A toothed belt 75 mm wide runs on each side of a tracked robot. This part holds the front pulley's fixed axle inside the body wall and lets the belt be tensioned. Two a year, one a side. Datum: the axle's centre in its middle position, u rearward, v up, in mm.

- The axle has a spigot 11.97 in diameter and 12 long, which enters from outside through 2 mm of wall. Its flange has three M5 threads 16 from the centre, at 90°, 210° and 330°.
- Travel for tensioning: 3 each way along u, set with about 200 N and held under load.
- Belt pull: up to 1100 N rearward, acting 49.5 outside the part's wall-side face.
- The floor's top is at v = -19.
- A strut, 244 long with M5 end threads, runs to the opposite part at (0, 40). The two wall-side faces are 266 apart.
- A circuit board fills the space behind u = 41 above v = 6.

The pull acts well outside the wall, so it tries to twist the part about a vertical axis: 1100 × 0.055 = 60 N m about its mid-plane. The 2 mm wall alone would yield. I mill a solid block from 6061-T6, 11 mm thick, which is what the strut leaves: (266 - 244) / 2.

A low heel runs back to u = 52 beneath the circuit board. It puts the two M4 floor screws 71 mm apart, so the twist would load them with 60 / 0.071 = 850 N each even without help from the two M5 wall screws and the strut.

The spigot slides in a 12.4 mm slot and the clamping screws in 5.5 mm ones. Behind the spigot an M5 thread takes a jack screw. It sets the tension and then stays as a positive stop, so the pull doesn't rest on friction.

All cross holes lie in the mid-plane, so one part fits both sides. Outline, slots and through holes come from one set-up.

The model, in CadQuery:

```python
"""Idler block. Carries an idler's stub in slots, and the jack screw that pushes it forward. Its long foot takes the belt's overhung pull into the floor."""

import cadquery as cq

SHEET = 1
CLEAR = {3: 3.4, 4: 4.5, 5: 5.5, 6: 6.6}
PITCH = {3: 0.5, 4: 0.7, 5: 0.8, 6: 1}
AXLE_Z = 20
TENSION_TRAVEL = 6
SPIGOT_CLEAR = 12.4
STUB_BOLT_R, STUB_BOLT_START = 16, 90
COLLAR_T = 12
COLLAR_TOP = 48
COLLAR_R = 8
COLLAR_FOOT = AXLE_Z - SHEET
COLLAR_THREAD_L, COLLAR_DRILL_L = 9, 11
STRUT_AT = (0, 40)
BLOCK_T = COLLAR_T - SHEET  # half of what the strut leaves between the two wall-side faces
BLOCK_FRONT, BLOCK_BACK, BLOCK_HEEL, HEEL_H, HEEL_R = 30, 26, 52, 10, 4.5
BLOCK_WALL_BOLTS, BLOCK_FLOOR_BOLTS = [(-20, 26), (18, 28)], (-25, 46)

heel = HEEL_H - COLLAR_FOOT
block = (
    cq.Workplane("XY")
    .polyline([(-BLOCK_FRONT, -COLLAR_FOOT), (BLOCK_HEEL, -COLLAR_FOOT), (BLOCK_HEEL, heel), (BLOCK_BACK, heel), (BLOCK_BACK, COLLAR_TOP), (-BLOCK_FRONT, COLLAR_TOP)])
    .close()
    .extrude(BLOCK_T / 2, both=True)
    .edges("|Z and >Y")
    .fillet(COLLAR_R)
    .edges(cq.selectors.NearestToPointSelector((BLOCK_BACK, heel, 0)))
    .fillet(HEEL_R)
)

block = (
    block.faces(">Z")
    .workplane(origin=(0, 0, 0))
    .slot2D(TENSION_TRAVEL + SPIGOT_CLEAR, SPIGOT_CLEAR)
    .cutBlind(-BLOCK_T)
    .polarArray(STUB_BOLT_R, STUB_BOLT_START, 360, 3, rotate=False)
    .slot2D(TENSION_TRAVEL + CLEAR[5], CLEAR[5])
    .cutBlind(-BLOCK_T)
    .pushPoints(BLOCK_WALL_BOLTS)
    .hole(5)  # M5
    .pushPoints([STRUT_AT])
    .hole(CLEAR[5])
)

jack_screw = cq.Workplane("YZ").circle(5 / 2).extrude(BLOCK_BACK)  # M5, for the jack screw
block = block.cut(jack_screw)

floor_bolts = [(u, 0) for u in BLOCK_FLOOR_BOLTS]
block = (
    block.copyWorkplane(cq.Workplane("XZ", origin=(0, -COLLAR_FOOT, 0)))
    .pushPoints(floor_bolts)
    .hole(4, COLLAR_THREAD_L)  # M4
    .pushPoints(floor_bolts)
    .hole(4 - PITCH[4], COLLAR_DRILL_L)
)

result = block
```
